Between side sheets 796 mm apart, this partition of a 12 kV panel carries six cast-resin contact boxes into which the breaker plugs; each box passes 630 A through the wall, has a 136 mm round body and a 170 mm square flange with four holes on 140 mm, and sits behind the wall at 1107 or 1382 mm above the floor, on the middle line or 210 mm beside it. Three insulators stand on its rear at 1620 mm on the same lines, each pushed sideways by 1190 N at 147 mm in a short circuit, with an 8 mm steel bar across the front to back them. Two upright shutter rods on its front, 303 mm to each side of the middle, are held by M6 screws from the rear at 888, 1174, 1316 and 1602 mm, and the shutters' two earth leads end in M6 threads near the left edge at 1082 and 1498 mm. A busbar floor with its top at 1245 mm is riveted to the rear by a flange 32 mm deep. Control wires come out of the hollow right bearer through the wall, 368 mm from the middle at 840 mm, and are tied to the rear above. Rail bearers fill both lower corners up to 915 mm, a removable deck's underside needs support at 798 mm, a ledge closes the top at 1698 mm with side flanges down to 1668 mm, the dressed wall is lowered in by slings, and 600 a year are needed.

Each opening surrounds a single phase. In ordinary steel, 630 A would magnetise the ring of metal round it and heat it, so the wall is non-magnetic stainless, 3 mm thick, punched and folded.

The six openings are 138 mm, 1 mm clear of the boxes all round, with 72 mm of sheet left between phases. Each box has four M8 threads, whose collars are drawn forward so that its flange lies flat on the rear.

An insulator's 1190 N × 0.147 m = 175 N m would bend the sheet round one bolt. Plain 13.5 mm holes let the bolts through, and the backing bar takes that moment.

Flanges 32 mm deep face forward. The lower one carries the deck, and the upper one has two 11 mm sling holes. The side flanges begin at 920 mm, 5 mm above the bearers, and end at 1664 mm, 4 mm under the ledge's.

The part in CadQuery (millimetres):

```python
"""Contact wall. Stainless, so that no magnetic ring closes round a phase.

It lies on its rear face: x runs to the right, y up from its foot, which stands 795 above the floor, and z forward.
"""

from math import radians, sin
import cadquery as cq

BOTH = (-1, 1)
CLEAR = {3: 3.4, 4: 4.5, 5: 5.5, 6: 6.6, 8: 9, 10: 11, 12: 13.5}  # clearance hole by thread
RIVET_HOLE = 4.9
COLLAR_H = 1.5  # drawn round a tapped hole in sheet
PLAY = 0.2  # end play of levers, rollers and collars
WIDTH = 800
T, T3 = 2, 3  # sheet; loaded plates
HALF = WIDTH / 2
INNER = HALF - T
OPENING = 328  # half the clear width between the posts
LIP, LIP_LINE = 32, 19  # flanges of partitions, and their rivet line
DECK_Z = 800
WALL_FOOT = DECK_Z - T - T3
LEDGE_Z = 1700
BUS_FLOOR = 1245
BEARER_Z, BEARER_LIP = (795, 880), 35
RAIL_Z = 827
PHASE_PITCH, ARM_PITCH, ARM_HEIGHT = 210, 275, 280  # 12 kV truck; the lower arms above the rails
PHASES = (-PHASE_PITCH, 0, PHASE_PITCH)
LOWER_Z = RAIL_Z + ARM_HEIGHT
UPPER_Z = LOWER_Z + ARM_PITCH
FLANGE_PITCH = 140
BOX_R = 68
INSULATOR_Z = 1620
SHUTTER_H = 144
GUIDE_X = 303
GUIDE_H = 120
GUIDE_Z = (875, 1615)
HOLDER_H = 16
RAMP_Z = 160  # of the truck's ramps, above the rails
SHUTTER_PIVOT_OFF = 26
SHUTTER_ARM = 252
SHUTTER_SWING = 16
SHUTTER_FACE = {-1: 322, 1: 342}  # outer face of the lower and the upper lever
SHUTTER_RISE = {-1: SHUTTER_H / 2 + 4, 1: 440}  # of its middle above its lever's pin
SHUTTER_LIFT = 2 * SHUTTER_ARM * sin(radians(SHUTTER_SWING))
LARGE_WAY = 32
TIE_SLOT, TIE_BAR = (8, 4), 8  # slots for a cable tie, and the bar that it goes round


def fold(x, y, out, height, span, t):
    """A flange turned up at the edge of a sheet that lies on z = 0. `out` points outward; the inside radius is one thickness."""
    plane = cq.Plane(origin=(x, y, 0), xDir=(*out, 0), normal=(out[1], -out[0], 0))
    return (
        cq.Workplane(plane)
        .moveTo(-3 * t, 0)
        .lineTo(-2 * t, 0)
        .tangentArcPoint((0, 2 * t), relative=False)
        .lineTo(0, height)
        .lineTo(-t, height)
        .lineTo(-t, 2 * t)
        .tangentArcPoint((-2 * t, t), relative=False)
        .lineTo(-3 * t, t)
        .close()
        .extrude(span / 2, both=True)
    )


def on_wall(xs, zs):
    """Points on the sheet, from heights above the floor."""
    return [(x, z - WALL_FOOT) for x in xs for z in zs]


# v is -1 for the lower shutter and 1 for the upper
SHUTTER_Z = {
    v: RAIL_Z + RAMP_Z + v * SHUTTER_PIVOT_OFF + SHUTTER_ARM * sin(radians(v * SHUTTER_SWING)) + SHUTTER_RISE[v]
    for v in BOTH
}
SHUTTER_HALF = {v: SHUTTER_FACE[v] + PLAY / 2 + (v < 0) * T3 for v in BOTH}
HOLDER_Z = (GUIDE_Z[0] + 13, *[SHUTTER_Z[v] - v * (SHUTTER_LIFT + (GUIDE_H + HOLDER_H) / 2) for v in BOTH], GUIDE_Z[1] - 13)  # the middle two stop the shutters

WALL_BONDS = [
    (-SHUTTER_HALF[v] - 4, round(SHUTTER_Z[v] + 45 - v * SHUTTER_LIFT / 2) - WALL_FOOT) for v in BOTH
]
BOX_AT = on_wall(PHASES, (LOWER_Z, UPPER_Z))
FLANGE_BOLTS = [(x + i * FLANGE_PITCH / 2, y + j * FLANGE_PITCH / 2) for x, y in BOX_AT for i in BOTH for j in BOTH]
WALL_WAY = (368, 840 - WALL_FOOT)  # into the right bearer, which is a duct
WALL_TIES = on_wall([WALL_WAY[0] + s * (TIE_BAR + TIE_SLOT[1]) / 2 for s in BOTH], (950, 1050))

# sheet with flanges on all four sides
length = LEDGE_Z - T - WALL_FOOT
side_from = BEARER_Z[1] + BEARER_LIP + 5 - WALL_FOOT
side_to = LEDGE_Z - LIP - 4 - WALL_FOOT

wall = (
    cq.Workplane("XY", origin=(0, length / 2, 0))
    .rect(2 * INNER - 4 * T3, length - 4 * T3)
    .extrude(T3)
)
for s in BOTH:
    wall = wall.union(fold(s * INNER, (side_from + side_to) / 2, (s, 0), LIP, side_to - side_from, T3))
wall = wall.union(fold(0, 0, (0, -1), LIP, 2 * (OPENING - T), T3))
wall = wall.union(fold(0, length, (0, 1), LIP, 2 * (INNER - 2 * T3), T3))

# rivets through the side flanges
wall = wall.cut(
    cq.Workplane("YZ", origin=(-HALF, 0, 0))
    .pushPoints([(z - WALL_FOOT, LIP_LINE) for z in (960, 1290, 1620)])
    .circle(RIVET_HOLE / 2)
    .extrude(WIDTH)
)

# top flange: rivets and sling holes
top = cq.Workplane("XZ", origin=(0, length, 0))
wall = wall.cut(top.pushPoints([(-200, LIP_LINE), (200, LIP_LINE)]).circle(RIVET_HOLE / 2).extrude(2 * T3))
wall = wall.cut(top.pushPoints([(-350, LIP_LINE), (350, LIP_LINE)]).circle(CLEAR[10] / 2).extrude(2 * T3))  # the ledge shuts them

# collars of the tapped holes
wall = wall.union(cq.Workplane("XY").pushPoints(FLANGE_BOLTS).circle((8 + T3) / 2).extrude(T3 + COLLAR_H))
wall = wall.union(
    cq.Workplane("XY", origin=(0, 0, -COLLAR_H)).pushPoints(WALL_BONDS).circle((6 + T3) / 2).extrude(T3 + COLLAR_H)
)

# holes through the sheet and its collars
depth = T3 + 2 * COLLAR_H
wall = (
    wall.copyWorkplane(cq.Workplane("XY", origin=(0, 0, T3 + COLLAR_H)))
    .pushPoints(on_wall((-360, -105, 105, 360), [BUS_FLOOR - LIP_LINE]))
    .hole(RIVET_HOLE, depth)
    .pushPoints(BOX_AT)
    .hole(2 * BOX_R + 2, depth)
    .pushPoints(FLANGE_BOLTS)
    .hole(8, depth)
    .pushPoints(on_wall(PHASES, [INSULATOR_Z]))
    .hole(CLEAR[12], depth)
    .pushPoints(on_wall((-GUIDE_X, GUIDE_X), HOLDER_Z))
    .hole(CLEAR[6], depth)
    .pushPoints(WALL_BONDS)
    .hole(6, depth)
    .pushPoints([WALL_WAY])
    .hole(LARGE_WAY, depth)
)

# slots for cable ties
wall = wall.cut(
    cq.Workplane("XY")
    .pushPoints(WALL_TIES)
    .rect(TIE_SLOT[1], TIE_SLOT[0])
    .extrude(T3)
    .edges("|Z")
    .fillet(1)
)

result = wall
```
